A servo motor's shaft takes 490 N sideways and 98 N endways at its tip, 13.8 N m of drive and 16 N m of braking, at up to 3,000 rpm. From the mounting face, rearward positive, it has a 19 h6 end from -58 to -18 mm with a 5 mm keyway 28 mm long and an M5 thread, a 30 mm lip seal pushed on from the front to 3 mm, and a 30 mm bearing at 10 to 26; then come a rotor core at 44 to 91 (bore 33.95 to 34.02, key 6 x 6 x 45) between 4 mm rings bored 33.96, a brake hub at 99 to 121 (bore 25, key 8 x 7 x 18), a 20 mm bearing at 134 to 148, and an encoder hub, bored 10 mm and 7 mm deep, at 162 with an M4 screw. We make 20,000 a year.

Everything is pushed on from one end or the other, so the diameters fall both ways from a 38 mm shoulder between 26 and 40 mm. That shoulder stops the front bearing on one side and the core's front ring on the other.

I turn the shaft from C45 and grind the seats between centres. The core's seat is 34.04 mm, tight on every punched bore. The hub's is 25.035 mm and the bearings' are 0.01 mm over size. Snap rings hold the front bearing and the brake hub.

The bending stress peaks at the keyway's inner end: taken as 16 mm round, 490 x 28 / (π x 16³ / 32) = 34 MPa. With 16 N m of torsion it comes to 48 MPa combined, so plain C45 is enough.

A 28 mm collar and a 4 mm long ramp spread the seal's lip as it slides on, and its track is hardened against wear. The encoder's stub ends 0.5 mm short of the hub's floor, so the hub seats on its shoulder.

CAD program (build123d, mm):

```python
"""Shaft."""

import functools
from math import radians, tan
from build123d import *

LEAD_IN = 0.5
PITCH = {2.5: 0.45, 3: 0.5, 4: 0.7, 5: 0.8, 6: 1}                   # ISO 261 coarse
DRILL_POINT = 140
FRONT_BEARING, FRONT_BEARING_AT = (30, 62, 16), 10                   # 6206
RETAINER_AT = FRONT_BEARING_AT + FRONT_BEARING[2]
SHEET_T = 0.5
SHEETS = 94
STACK_AT = 44
STACK_LEN = SHEETS * SHEET_T
STACK_END = STACK_AT + STACK_LEN
CORE_SEAT_D = 34.04
CORE_ID = 34
BALANCE_T = 4
CORE_KEY, HUB_KEY = (6, 6, 45, 3.5), (8, 7, 18, 4)                   # DIN 6885 A: wide, high, long, depth of the seat
SHAFT_TIP, END_D, END_LEN, END_FILLET = -58, 19, 40, 1               # h6
COLLAR_D, COLLAR_END, COLLAR_RAMP = 28, -12, 4
KEYWAY_W = 5
KEYWAY_H = 3
KEYWAY_L = 28
END_THREAD, CENTRE_D = 12, {5: 6, 4: 5}                              # mouths of the 60-degree centres at the tapped holes
SHOULDER_D, NECK_D, HUB_SEAT_D, TAIL_D, STUB_D = 38, 33, 25, 15, 10
BEARING_TIGHT, HUB_TIGHT, SLIP = 0.01, 0.035, 0.02                   # k5, r6 and f7 seats
RELIEF_W, RELIEF_H, SHORT_RELIEF = 2, 0.25, 1.2
FRONT_CIRCLIP, HUB_CIRCLIP = (28.6, 1.5, 1.6), (23.9, 1.2, 1.3)      # DIN 471: groove, ring, width
HUB_LEN = 22
HUB_AT = 99
REAR_BEARING = (20, 47, 14)
REAR_BEARING_AT = 134
CODE_HUB_AT = 162
CODE_DISC_AT = 169
SHAFT_END, STUB_THREAD = CODE_DISC_AT - 0.5, 9


def slope(angle):
    return tan(radians(angle))


def tap_drill(size):
    return round(size - PITCH[size], 2)


def drill_depth(size, thread):
    """To the drill's point: three pitches of full diameter below the thread."""
    return round(thread + 3 * PITCH[size] + tap_drill(size) / 2 / slope(DRILL_POINT / 2), 1)


def half_section(points):
    """A half section (r, z) in the XZ plane, for a revolve about Z."""
    with BuildSketch(Plane.XZ) as section:
        Polygon(*points, align=None)
    return section.sketch


@functools.cache
def blind_hole(d, length, drill, depth):
    """From z = 0 downward: drilled to a depth, then tapped or reamed to d over a length."""
    core = drill / 2
    with BuildPart() as hole:
        revolve(half_section([(0, 0), (d / 2, 0), (d / 2, -length), (core, -length),
                              (core, core / slope(DRILL_POINT / 2) - depth), (0, -depth)]), Axis.Z)
    return hole.part


def tapped_hole(size, thread):
    return blind_hole(size, thread, tap_drill(size), drill_depth(size, thread))


def shaft_profile(stock=0.0):
    """Corners (r, z) from the tip to the rear end; stock stays on the ground seats."""
    end, seat, core, hub, rear, stub = (d / 2 + stock for d in (
        END_D, FRONT_BEARING[0] + BEARING_TIGHT, CORE_SEAT_D, HUB_SEAT_D + HUB_TIGHT, REAR_BEARING[0] + BEARING_TIGHT, STUB_D - SLIP))
    collar, shoulder, c = COLLAR_D / 2, SHAFT_TIP + END_LEN, LEAD_IN
    core_at, core_end, rear_end = STACK_AT - BALANCE_T, STACK_END + BALANCE_T + 1, REAR_BEARING_AT + REAR_BEARING[2] + 1
    return [(END_D / 2 - 1, SHAFT_TIP), (end, SHAFT_TIP + 1 + stock), (end, shoulder), (collar - c, shoulder), (collar, shoulder + c), (collar, COLLAR_END),
            (seat, COLLAR_END + COLLAR_RAMP), (seat, RETAINER_AT), (SHOULDER_D / 2 - c, RETAINER_AT), (SHOULDER_D / 2, RETAINER_AT + c),
            (SHOULDER_D / 2, core_at), (core, core_at), (core, core_end - 1), (NECK_D / 2, core_end),
            (NECK_D / 2, HUB_AT), (hub, HUB_AT), (hub, REAR_BEARING_AT - c - stock), (hub - stock - c, REAR_BEARING_AT), (rear, REAR_BEARING_AT),
            (rear, rear_end - 1), (rear - stock - c, rear_end), (TAIL_D / 2, rear_end), (TAIL_D / 2, CODE_HUB_AT), (stub, CODE_HUB_AT),
            (stub, SHAFT_END - c - stock), (stub - stock - c, SHAFT_END)]


SHAFT_GROOVES = [(FRONT_BEARING_AT - FRONT_CIRCLIP[2], FRONT_BEARING_AT, FRONT_CIRCLIP[0]),
                 (HUB_AT + HUB_LEN, HUB_AT + HUB_LEN + HUB_CIRCLIP[2], HUB_CIRCLIP[0]),
                 (RETAINER_AT - RELIEF_W, RETAINER_AT, FRONT_BEARING[0] - 2 * RELIEF_H),
                 (STACK_AT - BALANCE_T, STACK_AT - BALANCE_T + SHORT_RELIEF, CORE_ID - 2 * RELIEF_H),
                 (HUB_AT, HUB_AT + SHORT_RELIEF, HUB_SEAT_D - 2 * RELIEF_H),
                 (REAR_BEARING_AT, REAR_BEARING_AT + RELIEF_W, REAR_BEARING[0] - 2 * RELIEF_H),
                 (CODE_HUB_AT, CODE_HUB_AT + SHORT_RELIEF, STUB_D - 2 * RELIEF_H)]
CORE_KEY_AT, HUB_KEY_AT = STACK_AT + STACK_LEN / 2, HUB_AT + HUB_LEN / 2
KEY_SEATS = [(SHAFT_TIP - KEYWAY_W, SHAFT_TIP + KEYWAY_L, KEYWAY_W, END_D / 2 - KEYWAY_H),
             *[(middle - length / 2, middle + length / 2, width, d / 2 - depth)
               for middle, d, (width, _, length, depth) in ((CORE_KEY_AT, CORE_ID, CORE_KEY), (HUB_KEY_AT, HUB_SEAT_D, HUB_KEY))]]

front_hole, rear_hole = tapped_hole(5, END_THREAD), tapped_hole(4, STUB_THREAD)
with BuildPart() as shaft:
    with BuildSketch(Plane.XZ) as section:
        Polygon((0, SHAFT_TIP), *shaft_profile(), (0, SHAFT_END), align=None)
        fillet(section.vertices().sort_by_distance((END_D / 2, SHAFT_TIP + END_LEN, 0))[0], END_FILLET)
        for start, stop, d in SHAFT_GROOVES:
            with Locations((d / 2, start)):
                Rectangle(3, stop - start, align=(Align.MIN, Align.MIN), mode=Mode.SUBTRACT)
    revolve(axis=Axis.Z)
    for start, stop, width, floor in KEY_SEATS:
        with BuildSketch(Plane.YZ.offset(floor)):
            with Locations((0, (start + stop) / 2)):
                SlotOverall(stop - start, width, rotation=90)
        extrude(amount=width, mode=Mode.SUBTRACT)
    with Locations(Pos(0, 0, SHAFT_TIP) * Rot(180, 0, 0)):
        add(front_hole, mode=Mode.SUBTRACT)
        CounterSinkHole(5 / 2, CENTRE_D[5] / 2, 1.5, 60)
    with Locations((0, 0, SHAFT_END)):
        add(rear_hole, mode=Mode.SUBTRACT)
        CounterSinkHole(4 / 2, CENTRE_D[4] / 2, 1.5, 60)

result = shaft.part
```
